Each end of a drone's tailplane is an open sheet shell that needs closing against wind and rain. The shell is 1 mm aluminium, 27.3 mm thick outside and symmetrical top to bottom. From the leading edge as datum, a nose of 5 mm radius widens at 15 degrees a side and blends on a 200 mm radius to full thickness at about 63 mm, then runs parallel to the shell's rear edge at 266 mm. Holes for 3.2 mm rivets, top and bottom, lie 92 and 242 mm behind the leading edge and 7.5 mm in from the shell's end; the spars stop 17.5 mm in. The elevator's round nose, 22 mm thick, runs 3 mm behind the shell's rear edge and reaches 12.5 mm beyond the shell's end. The finished tailplane may stand up to 20 mm beyond the shell. Air loads reach about 6.5 kPa, the ram pressure at 370 km/h, and handling knocks are worse. Left and right ends together make 4,000 a year.

A cap that fits inside the shell leaves only a 1.15 mm step down outside and lets the rivets hold it through both skins. I draw it from 1 mm 6061-T4 sheet, because T4 still stretches well and 4,000 a year pays for a drawing tool.

The outer form is the shell's own section, drawn in by that 1.15 mm and turned through half a circle about the fore-and-aft axis. It stands out 12.5 mm, has no sharp corner to dent or catch, and gives the punch a smooth shape to draw over.

A 15 mm skirt reaches into the shell with 0.15 mm of room for primer, and stops 2.5 mm short of the spars. The rivet holes run along its middle, 7.5 mm from its edge, more than two rivet diameters.

Since the section is the same above and below, one cap turned over fits the other end, so a single tool makes both. The rear is trimmed open, where the elevator follows.

The part in FreeCAD (millimetres):

```python
"""Tail tip. x points forward, and the shell's leading edge is at x = 372; y = 0 is the shell's end, with the skirt toward -y; z = 0 is mid-thickness."""

import FreeCAD as App
import Part
from FreeCAD import Vector
from math import radians, sin, tan

X = Vector(1, 0, 0)
Y = Vector(0, 1, 0)
LAP_GAP = 0.15
WING_SKIN = 1.0
TIP_SKIRT = 15
HINGE_ARM = 18
TAIL_LEAD = 372
ELEVATOR_X = 92
TAIL_SPARS = (ELEVATOR_X + HINGE_ARM, 290)
TAIL_SPAR = (15, 25, 1.5)
TAIL_HALF, TAIL_NOSE = TAIL_SPAR[1] / 2 + LAP_GAP + WING_SKIN, (5, 15, 200)  # nose radius, half angle, and the radius behind it


def outline(points):
    """A face in the XZ plane through the corners (x, z) or (x, z, radius)."""
    corners, edges, ends = [Vector(p[0], 0, p[1]) for p in points], [], []
    for k, p in enumerate(points):
        at = corners[k]
        back, ahead = (corners[k - 1] - at).normalize(), (corners[(k + 1) % len(points)] - at).normalize()
        half = back.getAngle(ahead) / 2
        radius = p[2] if len(p) > 2 else 0
        reach = radius / tan(half)
        middle = at + (back + ahead).normalize() * (radius / sin(half) - radius)
        ends.append((at + back * reach, middle, at + ahead * reach))
    for k, (start, middle, end) in enumerate(ends):
        if len(points[k]) > 2:
            edges.append(Part.Arc(start, middle, end).toShape())
        edges.append(Part.LineSegment(end, ends[(k + 1) % len(ends)][0]).toShape())
    return Part.Face(Part.Wire(edges))


RIVET_HOLE = 3.3
TAIL_TIP_RIVETS = (130, 280)
WING_LAP = WING_SKIN + LAP_GAP


def tail_section(inset, aft=TAIL_SPARS[0] - 4):
    """Corners (x, height above the chord) from the lower aft edge round the nose."""
    (nose, angle, bend), half = TAIL_NOSE, TAIL_HALF - inset
    apex = TAIL_LEAD - nose + (nose - inset) / sin(radians(angle))
    knee = apex - half / tan(radians(angle))
    return [(aft, -half), (knee, -half, bend - inset), (apex, 0, nose - inset), (knee, half, bend - inset), (aft, half)]


def tail_tip_form(inset, skirt=TIP_SKIRT, aft=TAIL_SPARS[0] - 4):
    section = outline(tail_section(inset, aft))
    upper = section.common(Part.makeBox(TAIL_LEAD, 2, 2 * TAIL_HALF, Vector(0, -1, 0))).Faces[0]
    form = upper.revolve(Vector(0, 0, 0), X * -1, 180)
    return form.fuse(section.extrude(Y * -skirt)).removeSplitter()


tip = tail_tip_form(WING_LAP)
tip = tip.cut(tail_tip_form(WING_LAP + WING_SKIN, TIP_SKIRT + 5, ELEVATOR_X))
for x in TAIL_TIP_RIVETS:
    tip = tip.cut(Part.makeCylinder(RIVET_HOLE / 2, 30, Vector(x, -TIP_SKIRT / 2, -15)))

result = tip
Part.show(result)
```
